Above a robot's deck, a crosspiece between two legs holds a ceiling localiser and two push buttons.

Datum: midway between the legs; y across the robot, mm.

- Legs: plates 6 thick, centred at y ±140, with notches 26.4 wide and 6 deep in their tops. One M3 screw enters each leg from above at its centre.
- Localiser: 50 × 50 board, centred at y 0, four M3 screws on a 42 square with nuts below. It looks straight up.
- Stop button at y 116: 16 thread, panel nut 19 across flats.
- Start button at y 84: 12 thread, panel nut 14 across flats.
- Either button may be struck with 50 N.
- Their panel may be up to 8 thick.
- Annual number: 20.

The notches take a strip 26 mm wide and 6 mm thick, so the piece is laser-cut from 6 mm acrylic with its top flush with the legs. It runs 2 mm past each leg's outer face, 290 mm in all.

The strip is too narrow for what it carries, so it widens twice. A pad of 53 × 60 mm supports the localiser's four screws. A round-ended pad 36 mm wide surrounds both buttons and gives their nuts a seat.

The start button is the harder case, since it lies further from a leg. A 50 N blow there bends the strip with 50 × 56 × 224 / 280 = 2240 N mm. Beside the 12.2 mm hole, 23.8 mm of width remains, which gives 16 MPa. Acrylic stands that for a moment. The screw holes are drilled, since cracks start easily at a loaded hole in acrylic.

The model, in FreeCAD:

```python
"""Bridge. Its underside lies on z = 0, and its centre line, midway across the notches, at x = 6."""

import FreeCAD as App
import Part
from FreeCAD import Vector

CLEAR_M3 = 3.4
PLATE_T = 6
SIDE_Y = 140
BRIDGE_TAB = (-7, 19)
STOP_BUTTON_Y = 116
STOP_PAD_D = 36
START_BUTTON_Y, START_D = 84, 12                      # the start button's place and thread
LOCALISER_X = 6
LOCALISER_PITCH = 42
SIDES = (-1, 1)


def holes(spots, d):
    """Cylinders along z, right through the plate."""
    return [Part.makeCylinder(d / 2, PLATE_T + 2, Vector(x, y, -1)) for x, y in spots]


def window(xs, ys, r=0):
    """A rectangle between two x and two y, as thick as the plate."""
    s = Part.makeBox(xs[1] - xs[0], ys[1] - ys[0], PLATE_T, Vector(xs[0], ys[0], 0))
    if r:
        upright = [e for e in s.Edges if e.BoundBox.ZLength > PLATE_T / 2]
        s = s.makeFillet(r, upright)
    return s


def slot(a, b, width):
    """A round-ended slot between two centres, as thick as the plate."""
    a, b = Vector(*a, 0), Vector(*b, 0)
    along = (b - a).normalize() * (width / 2)
    side = Vector(-along.y, along.x, 0)
    wire = Part.Wire([
        Part.Arc(a + side, a - along, a - side).toShape(),
        Part.LineSegment(a - side, b - side).toShape(),
        Part.Arc(b - side, b + along, b + side).toShape(),
        Part.LineSegment(b + side, a + side).toShape(),
    ])
    return Part.Face(wire).extrude(Vector(0, 0, PLATE_T))


def about(half, centre=0):
    return centre - half, centre + half


LOCALISER_HOLES = [(a * LOCALISER_PITCH / 2, b * LOCALISER_PITCH / 2) for a in SIDES for b in SIDES]
BRIDGE_X = sum(BRIDGE_TAB) / 2
STOP_BUTTON_AT, START_BUTTON_AT = (BRIDGE_X, STOP_BUTTON_Y), (BRIDGE_X, START_BUTTON_Y)

half = SIDE_Y + PLATE_T / 2 + 2
p = window(BRIDGE_TAB, about(half)).multiFuse([
    window(about(26.5, LOCALISER_X), about(30), 3),
    slot(START_BUTTON_AT, STOP_BUTTON_AT, STOP_PAD_D),
]).removeSplitter()
p = p.cut(
    holes([STOP_BUTTON_AT], 16.2)
    + holes([START_BUTTON_AT], START_D + 0.2)
    + holes([(BRIDGE_X, s * SIDE_Y) for s in SIDES] + [(LOCALISER_X + x, y) for x, y in LOCALISER_HOLES], CLEAR_M3)
)

result = p
Part.show(result)
```
